On a pressure washer's handle, one part must stow a coiled hose, a spray gun and four nozzles, with one nozzle place spare. Take x up the handle from the corner of its centre lines, y across and z square to it: two 31.75 mm tubes lie at y ±152.5, straight from x 39 to 167 and rising at 20°, with 4 x 40 mm tapping screws coming up through them at x 68 and 112. The hose coil (1.3 kg, 38 mm wide, 178 mm inside) hangs outside the near tube, the gun (about 1.3 kg, 26 mm barrel) lies along x at y 203, z 11, heavier toward low x, and the nozzles, with 25 mm collars, hang upright in rubber grommets made for 16 mm holes in 2.5 mm sheet. Nothing may pass 300 mm to either side; the machine lives outdoors, and 20,000 are needed a year.

At 20,000 a year a single moulding replaces a handful of brackets. I choose glass-filled polypropylene, which stands weather once UV-stabilised and is stiff enough for overhanging arms. The wall is 2.5 mm, which is also what the grommets grip.

The near end dips into a trough about 58 mm wide with a 20 mm lip, so the 38 mm coil drops in and stays. Three ribs stiffen it underneath. The far end is a fork of two 22 mm arms. The lower arm cradles the barrel from below and the upper one passes over it, so the gun's heavy front end locks it in place. The 44 mm gap lets the barrel go in at an angle.

The nozzle shelf tilts 20° against the panel, which makes it level on the machine. Its five holes are 51 mm apart, leaving 26 mm between collars for fingers. Four bosses stand on the tubes and give each screw about 8 mm of grip.

The part in CadQuery (millimetres):

```python
"""Panel."""

import cadquery as cq

TUBE_D = 31.75
RAIL_Y = 152.5
HANDLE_SLOPE = 20
PANEL_WALL, PANEL_TOP, PANEL_SKIRT, PANEL_X, PANEL_BOW = 2.5, 27, 10.5, (45, 133), 15
PANEL_SCREW_X, PANEL_RIB_Y = (68, 112), 156
HOOK_FLOOR, HOOK_TIP = -20, (-254, 0)
SHELF_AT, SHELF_SIZE, NOZZLE_PITCH, SHELF_SKIRT = (133, 0, 11), (36, 250), 51, 7
GROMMET_HOLE = 16
HOLDER_ARM, HOLDER_END, GUN_AT = 22, 230, (158, 203, 11.3)
BARREL_D = 26

SHELF = cq.Location(SHELF_AT, (0, 1, 0), HANDLE_SLOPE)
NOZZLE_YS = [NOZZLE_PITCH * k for k in range(-2, 3)]
PANEL_SCREWS = [(x, y) for x in PANEL_SCREW_X for y in (-RAIL_Y, RAIL_Y)]


def rounded(*corners):
    """An outline through corners (x, y) or (x, y, radius of that corner), counterclockwise."""
    face = cq.Face.makeFromWires(cq.Wire.makePolygon([cq.Vector(*c[:2]) for c in corners], close=True))
    for x, y, r in [c for c in corners if len(c) == 3]:
        corner = min(face.Vertices(), key=lambda v: (v.Center() - cq.Vector(x, y)).Length)
        face = face.fillet2D(r, [corner])
    return face.outerWire()


def inset(outline, distance):
    """The outline, moved inward."""
    return outline.offset2D(-distance)[0]


def panel_section(sink, cradle):
    """All that lies this far under the panel's top, in y and z: hose hook, top, and the gun's upper arm or its cradle."""
    (tip_y, tip_z), (_, gun_y, gun_z), top = HOOK_TIP, GUN_AT, PANEL_TOP
    seat = BARREL_D / 2 + 0.2
    far = [(gun_y - 17, top, 11), (gun_y - 12, gun_z - seat, 10), (gun_y + 7, gun_z - seat, 10), (gun_y + 14, gun_z - 8), (HOLDER_END + 30, gun_z - 8)] if cradle else [(HOLDER_END + 30, top)]
    corners = [(tip_y - 30, -90), (tip_y - 30, tip_z), (tip_y + 4, tip_z), (tip_y + 12, HOOK_FLOOR, 8), (-RAIL_Y - 31, HOOK_FLOOR, 8), (-RAIL_Y - 23.5, top, 27), *far, (HOLDER_END + 30, -90)]
    section = rounded(*reversed(corners))
    return cq.Sketch().face(inset(section, sink) if sink else section)


def under_top(sink):
    """The room under the panel's top, sunk by this much; the cradle is the front half of the far end."""
    middle = sum(PANEL_X) / 2
    rear = cq.Workplane("YZ", origin=(middle, 0, 0)).placeSketch(panel_section(sink, False)).extrude(120)
    front = cq.Workplane("YZ", origin=(middle, 0, 0)).placeSketch(panel_section(sink, True)).extrude(-120)
    return rear.union(front)


def panel_plan():
    (front, rear), bow, fork = PANEL_X, PANEL_BOW, GUN_AT[1] - 30
    return rounded((front, HOOK_TIP[0], 6), (rear, HOOK_TIP[0], 6), (rear, -138, 30), (rear - bow, -108, 30), (rear - bow, 108, 30), (rear, 138, 30), (rear, HOLDER_END, 6),
                   (rear - HOLDER_ARM, HOLDER_END, 6), (rear - HOLDER_ARM, fork, 6), (front + HOLDER_ARM, fork, 6), (front + HOLDER_ARM, HOLDER_END, 6), (front, HOLDER_END, 6),
                   (front, 154, 30), (front - bow, 118, 30), (front - bow, -118, 30), (front, -154, 30))


def shelf_plan():
    depth, width = SHELF_SIZE
    return rounded((-depth / 2 - 5, -width / 2), (depth / 2 - 2, 8 - width / 2, 8), (depth / 2 - 2, width / 2 - 8, 8), (-depth / 2 - 5, width / 2))


def shelf_skirt():
    """Round the shelf's free edge; it hangs along the mould's pull."""
    edge = (
        cq.Sketch()
        .face(shelf_plan())
        .face(inset(shelf_plan(), 2.2), mode="s")
        .push([(SHELF_SIZE[0] / 2 - 8, 0)])
        .rect(*SHELF_SIZE, mode="i")
        .reset()
        .wires()
        .val()
    )
    low = cq.Location((0, 0, -SHELF_SKIRT)) * SHELF
    return cq.Workplane(obj=cq.Solid.makeLoft([edge.moved(SHELF), inset(edge, 0.25).moved(low)], True))


def screw_bosses():
    boss = cq.Solid.makeCone(4.6, 4.9, PANEL_TOP - TUBE_D / 2)
    return (
        cq.Workplane("XY", origin=(0, 0, TUBE_D / 2))
        .pushPoints(PANEL_SCREWS)
        .eachpoint(lambda loc: boss.moved(loc), True)
        .combine()
    )


def panel_room():
    """The hollow under the panel, less its ribs and screw bosses."""
    # ribs under the hook
    ribs = (
        cq.Workplane(cq.Plane((0, 0, PANEL_TOP), (1, 0, 0), (0, 0, -1)))
        .pushPoints([(x, (RAIL_Y + 20 + 270) / 2) for x in (67, 89, 111)])
        .rect(2.8, 270 - (RAIL_Y + 20))
        .extrude(66, taper=0.5)
    )
    return (
        cq.Workplane("XY", origin=(0, 0, -40))
        .placeSketch(cq.Sketch().face(inset(panel_plan(), PANEL_WALL)))
        .extrude(70, taper=1.5)
        .intersect(under_top(PANEL_WALL))
        .cut(ribs)
        .cut(screw_bosses())
    )


def panel_pilots():
    pilot = cq.Solid.makeCone(3.3 / 2, 3.05 / 2, PANEL_TOP - 1.8 - 10)
    return (
        cq.Workplane("XY", origin=(0, 0, 10))
        .pushPoints(PANEL_SCREWS)
        .eachpoint(lambda loc: pilot.moved(loc), True)
    )


def barrel_seat():
    return (
        cq.Workplane("YZ", origin=(PANEL_X[1] - HOLDER_ARM - 5, *GUN_AT[1:]))
        .circle((BARREL_D + 0.4) / 2)
        .extrude(40)
    )


bosses = screw_bosses().intersect(under_top(1))

over_shelf = cq.Solid.extrudeLinear(shelf_plan().moved(SHELF), [], cq.Vector(0, 0, 8))
shelf = (
    cq.Workplane(cq.Plane(SHELF))
    .placeSketch(cq.Sketch().face(shelf_plan()))
    .extrude(-PANEL_WALL)
)

panel = (
    cq.Workplane("XY", origin=(0, 0, -40))
    .placeSketch(cq.Sketch().face(panel_plan()))
    .extrude(70, taper=1.5)
    .intersect(under_top(0))
    .cut(under_top(PANEL_SKIRT).cut(over_shelf))  # the skirt runs down to the shelf
    .union(bosses)
    .union(shelf.add(shelf_skirt()))
    .cut(panel_room().add(barrel_seat()).add(panel_pilots()))
)

# the raised border of the label field
field = (
    cq.Sketch()
    .face(inset(panel_plan(), 3))
    .rect(400, 2 * PANEL_RIB_Y - 8, mode="i")
    .wires()
    .val()
)
bead = (
    cq.Workplane("XY", origin=(0, 0, PANEL_TOP))
    .placeSketch(cq.Sketch().face(field).face(inset(field, 2), mode="s"))
    .extrude(1.5)
)

grommet_holes = (
    cq.Workplane(cq.Plane(SHELF))
    .pushPoints([(0, y) for y in NOZZLE_YS])
    .circle(GROMMET_HOLE / 2)
    .extrude(1.5 * PANEL_WALL, both=True)
)

result = panel.union(bead).cut(grommet_holes)
```
